The driven axle of a delivery robot's wheel carries a gear inside a gearbox and the wheel outside it. Distances are from the gearbox's mounting face, outward.

- In order along it: 6003 bearing, 3 to 13 mm; gear hub, 15 to 33; spacer, 33 to 40; 6203 bearing, 40 to 52; seal sleeve, 52 to 61; wheel hub, 61 to 91. All have 17 mm bores, the spacer and sleeve 17.1.
- Gear and wheel have 5 mm keyways. The gear never comes off; the wheel must, with hand tools.
- Nothing may reach past 115 mm, the tyre's outer side.
- At the wheel's middle, 81 mm out: 613 N upward and, in tight turns, 363 N sideways at the tyre's 127 mm radius. Torque is 30 N m, with peaks of 60.
- Wet floors outside the seal, grease inside.
- Sixteen a year.

Bending in a tight turn governs. At the inner end of the wheel's keyseat it is 613 N × 19.5 mm + 363 N × 127 mm = 58 N m. The 17 mm shaft with a 3 mm deep seat keeps about 396 mm³, so it sees 147 MPa, reversing every turn. The notch at the keyseat's end about doubles that, to some 290 MPa. That calls for an alloy steel, 42CrMo4, quenched and tempered to at least 1000 MPa; machined, at this size, it endures about 330. Annealed, it would not do. The axle is turned from both ends, and its bearing seats are ground in one holding.

A 21 mm collar between 13 and 15 mm is the one fixed stop. An M12 locknut on the outer end clamps wheel, sleeve, bearing, spacer and gear against it, through a 24 mm washer 2.5 mm thick: the nut is 18 mm across flats and would hardly bear round the hub's 17 mm bore. The 17 mm part stops 3.5 mm inside the wheel hub, so the nut presses on the hub and never on a shoulder.

Each seat has its own fit: 17.025 mm for the gear, pressed for good; 17.006 for the bearings; 16.97 under the wheel, which slides off. The keys are 5 × 5, 16 mm long in the gear and 25 in the wheel. The end is at 109 mm, inside the tyre.

The part in CadQuery (millimetres):

```python
"""Axle."""

import cadquery as cq

BEARINGS = {"6203": (17, 40, 12, 24.4), "6003": (17, 35, 10, 22.8), "608": (8, 22, 7, 12.5)}  # bore, outside, width, inner ring; a loaded spin puts 2.5 kN on the 6203 (C0 4.75) and 1.9 on the 6003 (3.25)
LEAD_IN = 0.5
INNER_SEAT_Z = 3
WHEEL_SEAT_Z = 40
FINAL_Z = (21, 33)
AXLE_D, AXLE_COLLAR, AXLE_END, AXLE_THREAD, AXLE_RELIEF, THREAD_LEAD = 17, 21, 109, 12, (9.4, 3.5), 1.2
GEAR_PRESS = 0.025
PRESS = 0.006
SLIP = 0.03
GEAR_HUB_Z = 15
HUB_Z = (61, 91)
KEYS = {"counter": (3, 8, 1.8, 15.2), "gear": (5, 16, 3, 24), "wheel": (5, 25, 3, 74)}  # DIN 6885 A: size, length, depth in the shaft, middle


def turned(outline):
    """Revolves a half section of (radius, z) about Z."""
    return cq.Workplane("XZ").polyline(outline).close().revolve(360, (0, 0), (0, 1))


def keyseat(key, shaft_d):
    """The pocket for a key in the +X side of a shaft."""
    size, length, depth, middle = KEYS[key]
    plane = cq.Plane(origin=(shaft_d / 2 - depth, 0, middle), xDir=(0, 0, 1), normal=(1, 0, 0))
    return cq.Workplane(plane).slot2D(length, size).extrude(size)


AXLE_COLLAR_Z, AXLE_SEAT_END, AXLE_SHOULDER = INNER_SEAT_Z + BEARINGS["6003"][2], WHEEL_SEAT_Z + BEARINGS["6203"][2], HUB_Z[1] - AXLE_RELIEF[1]

seat, slip, collar, thread, c = (AXLE_D + PRESS) / 2, (AXLE_D - SLIP) / 2, AXLE_COLLAR / 2, AXLE_THREAD / 2, LEAD_IN
gear, neck, relief_end = (AXLE_D + GEAR_PRESS) / 2, AXLE_RELIEF[0] / 2, AXLE_SHOULDER + AXLE_RELIEF[1]
axle = (
    turned([(0, INNER_SEAT_Z), (seat - c, INNER_SEAT_Z), (seat, INNER_SEAT_Z + c), (seat, AXLE_COLLAR_Z), (collar, AXLE_COLLAR_Z), (collar, GEAR_HUB_Z),
            (gear, GEAR_HUB_Z), (gear, FINAL_Z[1]), (seat, FINAL_Z[1]), (seat, AXLE_SEAT_END), (slip, AXLE_SEAT_END), (slip, AXLE_SHOULDER - c), (slip - c, AXLE_SHOULDER), (neck, AXLE_SHOULDER),
            (neck, relief_end), (thread, relief_end), (thread, AXLE_END - THREAD_LEAD), (thread - THREAD_LEAD, AXLE_END), (0, AXLE_END)])
    .cut(keyseat("gear", AXLE_D))
    .cut(keyseat("wheel", AXLE_D))
)

result = axle
```
